Eight lead batteries stand in a tray under the cart's front bench, in two rows of four. They must not hop over speed humps. Design the clamp that sits where four of them meet; two per cart, 100 a year.

Datum is an M8 threaded rod standing upright at that meeting point. Each battery is 180 mm along the cart, 260 across and weighs 28 kg. The gaps between them are 12 mm along the cart and 6 mm across it. The tops are level, with 65 mm of free height above. The nearest live terminal nuts are 24 mm round, centred 41 mm from the rod along the cart and 38 across, on opposite corners.

Each battery can lift its corner with 140 N. It gets up to 50 °C there, with some acid mist.

A metal clamp so close to live terminals could short the pack if it turned or dropped, so this one is polypropylene. Acid doesn't attack it either.

It is a plain block, 44 mm along the cart, 120 across and 15 thick, with 10 mm corners. The 44 mm leaves 7 mm to the nearest terminal nuts and still covers 16 mm of each battery. Across the cart it covers 57 mm of each, which spreads the load.

Two corners lift each half with 280 N, about 31 mm from the rod: 8.7 N·m. Beside the 9 mm hole, 35 × 15 mm of plastic remains, and the stress is under 7 MPa. That is low enough for warm polypropylene, though its nut should be checked at service, as plastic creeps.

The outline is routed from sheet, as a laser would melt and char polypropylene this thick, and the hole is drilled in a jig. The free height leaves 50 mm for washer, nut and rod end.

The part in CadQuery (millimetres):

```python
"""Battery clamp."""

import cadquery as cq

HOLD_DOWN = (44, 120, 15)

# an insulating plate over the corners of four batteries
result = (
    cq.Workplane("XY")
    .box(*HOLD_DOWN, centered=(True, True, False))
    .edges("|Z")
    .fillet(10)
    .faces(">Z")
    .workplane(origin=(0, 0, HOLD_DOWN[2]))
    .hole(9)
)
```
